The carriages that move a breaker in its cradle are 6 mm steel plates with long slots. Each slot runs on a guide bush, which must carry the plate, let it slide 60 mm and keep it from coming off sideways. Four per cradle make 12,000 a year.

Datum: the face of the steel pad that the carriage slides on.

- Fit a slot 14.2 mm wide, leaving the plate a few tenths of a millimetre of side play.
- Mount on an M8 weld stud that ends 10 mm in front of the datum. Its foot, 6 mm behind the datum, has a collar 9.5 mm across and 0.8 mm high.
- Use the pad's 12 mm hole round the stud, 6 mm deep, to take load off the stud.
- Carry 5 kN across the axis at the front guides, when a short circuit tips the breaker onto its front wheels.
- Stay within 10.5 mm of the datum, where a rail slides past.
- Be tightened with a spanner from inside the cradle.

Three diameters do three jobs. A 14 mm neck, 6.4 mm long, guides the slot and leaves the 6 mm carriage 0.4 mm of side play. A 20 mm head keeps it on. An 11.8 mm spigot enters the pad and takes the load there.

The spigot matters most. The carriage presses about 3.2 mm in front of the pad, so 5 kN makes 16 N m. The spigot's ring, with the M8 thread through it, has a section modulus of 127 mm³ and sees 126 MPa. The stud's 6.5 mm core would see about 600 MPa under the same moment and bend.

The spigot is 4 mm long and stops 2 mm short of the side plate, clear of the stud's collar. The head is 3.6 mm thick, which leaves 0.5 mm to the passing rail. Two flats, 17 mm apart, take the spanner.

Apart from the flats, all surfaces are round about one axis, so it is turned and tapped from bar. Free-cutting steel keeps that quick at 12,000 a year.

The part in OpenSCAD (millimetres):

```openscad
// Guide bush. Its spigot passes the wheels' load into the welded pad.

$fn = 96;

PLAY = 0.2;
PAD_T = 6;
GUIDE_D = 14;
GUIDE_NECK = 6.4;
GUIDE_HEAD = 3.6;
GUIDE_FLATS = 17;
GUIDE_SPIGOT = 12;
HEAD_D = 20;
BORE_D = 8;
CHAMFER = 0.4;

module turned() {
    start = 2 - PAD_T;
    end = GUIDE_NECK + GUIDE_HEAD;
    spigot_r = (GUIDE_SPIGOT - PLAY) / 2;

    rotate_extrude()
        polygon([
            [0, start],
            [spigot_r - CHAMFER, start],
            [spigot_r, start + CHAMFER],
            [spigot_r, 0],
            [GUIDE_D / 2, 0],
            [GUIDE_D / 2, GUIDE_NECK],
            [HEAD_D / 2, GUIDE_NECK],
            [HEAD_D / 2, end - CHAMFER],
            [HEAD_D / 2 - CHAMFER, end],
            [0, end]
        ]);
}

module bush() {
    difference() {
        intersection() {
            turned();
            translate([-GUIDE_FLATS / 2, -15, -PAD_T])
                cube([GUIDE_FLATS, 30, PAD_T + 2 * GUIDE_NECK]);
        }
        translate([0, 0, -PAD_T])
            cylinder(d = BORE_D, h = PAD_T + 2 * GUIDE_NECK);
    }
}

bush();
```
